Design the tray that carries ballast and electronics inside an underwater vehicle's dry hull. It slides into two facing slots 824 mm long and 3.4 mm high, with floors 202.4 mm apart and lips 182 mm apart. At each slot end an M6 screw clamps a 17 mm washer, centred 96.5 mm from the middle and 8.5 mm above the slot's sill. From the tray's centre, with y aft, it carries: 9 kg ballast stacks, 134 mm long and 100 mm wide, at y = -320, 0 and 251, each on M6 bolts 40 mm fore and aft; a sonar unit at -190 on M4 feet, 90 × 80 mm; a computer at 130 on M4 feet, 70 × 76 mm; and a circuit board at 365 on press-in standoffs for 4.2 mm holes, 120 × 70 mm. Cables run along both sides. Lifting reaches 3 g. Twelve a year.

The heaviest load is a 9 kg stack at mid-span. At 3 g it gives 265 N × 182/4 = 12 N m. Across the stack's 134 mm length, less two bolt holes, a 3 mm sheet sees 67 MPa. 5052-H32 yields near 190 MPa, so a flat sheet will do, and laser cutting makes it with no bends; only its ends are filed to fit.

It is 200 mm wide, with 1.2 mm of play at each slot floor. Once fitted, it is 824.2 mm long and stands 0.1 mm proud of the rails at each end, so the washers clamp the tray and not just the rails. But laser cutting holds such a length only to about 0.3 mm, so a tray cut at 824.2 mm could come out at 823.9 mm, shorter than its rails, and lie loose. The model is therefore the sheet as cut, 825 mm long. Even at 824.7 mm it is long enough, and its ends are filed, by about 0.4 mm each, until they stand 0.1 mm proud of the rails that it goes into. A tongue 179.6 mm wide runs 4 mm further at each end, or 4.4 mm once the ends beside it are filed. It fits between the two washers and centres the tray.

Ten pairs of slots along the sides leave 6 mm bridges for cable ties.

The model, in CadQuery:

```python
"""Payload tray. The origin lies on the hull's axis, 97 mm above the middle of the tray's top; y points aft."""

import cadquery as cq

SIDES = (-1, 1)
CLEARANCE = {3: 3.4, 4: 4.5, 5: 5.5, 6: 6.6, 8: 9, 12: 13}


def corners(dx, dy, x=0.0, y=0.0):
    return [(x + i * dx / 2, y + j * dy / 2) for i in SIDES for j in SIDES]


J_PAYLOAD = 906
J_NAV = 1810
TRAY_T, TRAY_FLOOR, TRAY_PROUD = 3, -97, 0.1  # a tray stands proud of its rails' ends, where washers clamp it
TRAY_FILING = 0.4  # left on each end beside the tongue, and filed off to fit the rails: the model is the sheet as cut
RAIL_END = 40
TRAY_TONGUE = (10.2, 4.5)  # from the tray's edge, and reach past the rails' ends: it lies between the two washers, which centre it
PAYLOAD_LENGTH = J_NAV - J_PAYLOAD
PAYLOAD_TUBE = (PAYLOAD_LENGTH - 2 * RAIL_END, 100)  # the length of its rails, and x of its tray's edge
STANDOFF_D = 4.2
TIE_SLOT = (4, 8)
TIE_BRIDGE = 6
NODE_HOLES = corners(120, 70)
SONAR_UNIT = (110, 100, 40)
COMPUTER = (90, 96, 60)
UNIT_INSET = 10  # of the tapped feet
PAYLOAD_UNITS = {"Sonar transceiver": (SONAR_UNIT, -190), "Computer": (COMPUTER, 130)}
PAYLOAD_NODE_Y = 365
PAYLOAD_TIES = [(66, 210 - 116 * k) for k in range(6)] + [(-66, 240 - 100 * k) for k in range(4)]
WEIGHT_HOLES = (-40, 40)
PAYLOAD_WEIGHTS = (-320, 0, 251)  # three stacks, 27 kg in all, which payload replaces kilo for kilo; it floats level, 2.8 kg light


def unit_feet(size, y=0.0):
    return corners(size[0] - 2 * UNIT_INSET, size[1] - 2 * UNIT_INSET, 0, y)


def tie_slots(places):
    """The centres of pairs of slots that leave a bridge for a cable tie."""
    return [(x + s * (TIE_BRIDGE + TIE_SLOT[0]) / 2, y) for x, y in places for s in SIDES]


def sheet(width, length):
    return (
        cq.Workplane("XY", origin=(0, 0, TRAY_FLOOR))
        .rect(width, length)
        .extrude(-TRAY_T)
        .edges("|Z")
        .fillet(1.5)
    )


def flat_tray(rails, edge):
    """A sheet that slides into the slots of its tube's rails."""
    body = sheet(2 * edge, rails + 2 * (TRAY_PROUD + TRAY_FILING))
    tongue = sheet(2 * (edge - TRAY_TONGUE[0]), rails + 2 * TRAY_TONGUE[1])
    return body.union(tongue)


result = (
    flat_tray(*PAYLOAD_TUBE)
    .pushPoints([p for size, y in PAYLOAD_UNITS.values() for p in unit_feet(size, y)])
    .hole(CLEARANCE[4])
    .pushPoints([(x, PAYLOAD_NODE_Y + y) for x, y in NODE_HOLES])
    .hole(STANDOFF_D)
    .pushPoints([(0, y + v) for y in PAYLOAD_WEIGHTS for v in WEIGHT_HOLES])
    .hole(CLEARANCE[6])
    .pushPoints(tie_slots(PAYLOAD_TIES))
    .slot2D(TIE_SLOT[1], TIE_SLOT[0], 90)
    .cutThruAll()
)
```
